This part covers the liquid side of a pump diaphragm's centre. The liquid is water, detergent or dilute chemical below 40 °C, and it may touch no metal.

Take the face against the diaphragm as datum. A stainless stud stands on the axis. Its 9.2 mm shoulder crosses the datum, its 30 mm flange, knurled so that the part cannot turn on it, lies from 2 to 5 mm above, and a 14 mm boss rises to 9.5 mm. The part has to cover all of that and pass 2.8 kN between diaphragm and stud, either way. The diaphragm's fold starts 21 mm from the axis.

At full travel the chamber leaves a room 46 mm across up to 8.5 mm above the datum, then a slot 23.5 mm wide up to 14 mm. The stud is tightened through this part to 4.5 N m, at any final angle, with a common tool. Yearly need: 12,000.

Polypropylene resists the liquid and can be moulded straight over the stud, which leaves no joint for liquid to enter.

The disc is 38 mm across, 2 mm short of the fold, with a 2 mm round where the diaphragm bends away. Below the stud's flange lies 2 mm of plastic. The flange spreads the load over π/4 × (30² − 9.2²) = 640 mm², so the plastic sees 4.4 MPa.

Above the flange the disc slopes from 5.5 mm at the rim to 8 mm at the hexagon. That keeps the cover fairly even and clears the chamber. The hexagon takes a 3/4 inch spanner. It stands 12.5 mm high, which leaves 3 mm over the stud's boss. Its corners are rounded by 1 mm, and it is under 22 mm across them, so it enters the 23.5 mm slot at any angle. A slight taper lets it leave the mould.

The part in FreeCAD (millimetres):

```python
"""Outer plate."""

import FreeCAD as App
import Part
from FreeCAD import Vector
import math

SLIM = 0.55
PINCH = 2.3
PLATE_R = 19
PLATE_T = (5.5, 8)
PLATE_HEX = 19.05
PLATE_H = 12.5
STUD_FLANGE = 30
STUD_BOSS = 14
STUD_STEPS = (2, 5, 9.5)
STUD_SHOULDER = 9.2

AXIS = Vector(0, 0, 1)
DIAG = math.sqrt(0.5)


def turn(points, mid):  # the arc through mid closes the profile from the last point to the first
    outline = Part.makePolygon(points)
    arc = Part.Arc(points[-1], mid, points[0]).toShape()
    profile = Part.Wire(outline.Edges + [arc])
    return Part.Face(profile).revolve(Vector(0, 0, 0), AXIS, 360)


def make_stud():  # z = 0 is the outer plate's face; the knurled flange backs the plate, and the shoulder sets the diaphragm's pinch
    (low, high, top), shoulder = STUD_STEPS, STUD_SHOULDER / 2
    return turn(
        [
            Vector(shoulder, 0, low - 0.5),
            Vector(shoulder, 0, -PINCH),
            Vector(0, 0, -PINCH),
            Vector(0, 0, top),
            Vector(STUD_BOSS / 2, 0, top),
            Vector(STUD_BOSS / 2, 0, high),
            Vector(STUD_FLANGE / 2, 0, high),
            Vector(STUD_FLANGE / 2, 0, low),
            Vector(shoulder + 0.5, 0, low),
        ],
        Vector(shoulder + 0.5 - 0.5 * DIAG, 0, low - 0.5 + 0.5 * DIAG),
    )


disc = turn(
    [
        Vector(PLATE_R, 0, 2),
        Vector(PLATE_R, 0, 2.2),
        Vector(PLATE_R - 0.2, 0, PLATE_T[0]),
        Vector(PLATE_HEX / 2, 0, PLATE_T[1]),
        Vector(0, 0, PLATE_T[1]),
        Vector(0, 0, 0),
        Vector(PLATE_R - 2, 0, 0),
    ],
    Vector(PLATE_R - 2 + 2 * DIAG, 0, 2 - 2 * DIAG),
)

# the hexagon through the centres of the corner radii, grown by the radius at each end of the grip
core_r = (PLATE_HEX / 2 - 1) / math.cos(math.pi / 6)
corners = [
    Vector(core_r * math.cos(math.radians(a)), core_r * math.sin(math.radians(a)), 0)
    for a in range(0, 360, 60)
]
hexagon = Part.Face(Part.makePolygon(corners + corners[:1]))
inset = PLATE_H * math.tan(math.radians(SLIM))
foot = hexagon.makeOffset2D(1).Wires[0]
head = hexagon.makeOffset2D(1 - inset).Wires[0].translated(Vector(0, 0, PLATE_H))
grip = Part.makeLoft([foot, head], True, True)

result = disc.fuse(grip).cut(make_stud()).removeSplitter()
Part.show(result)
```
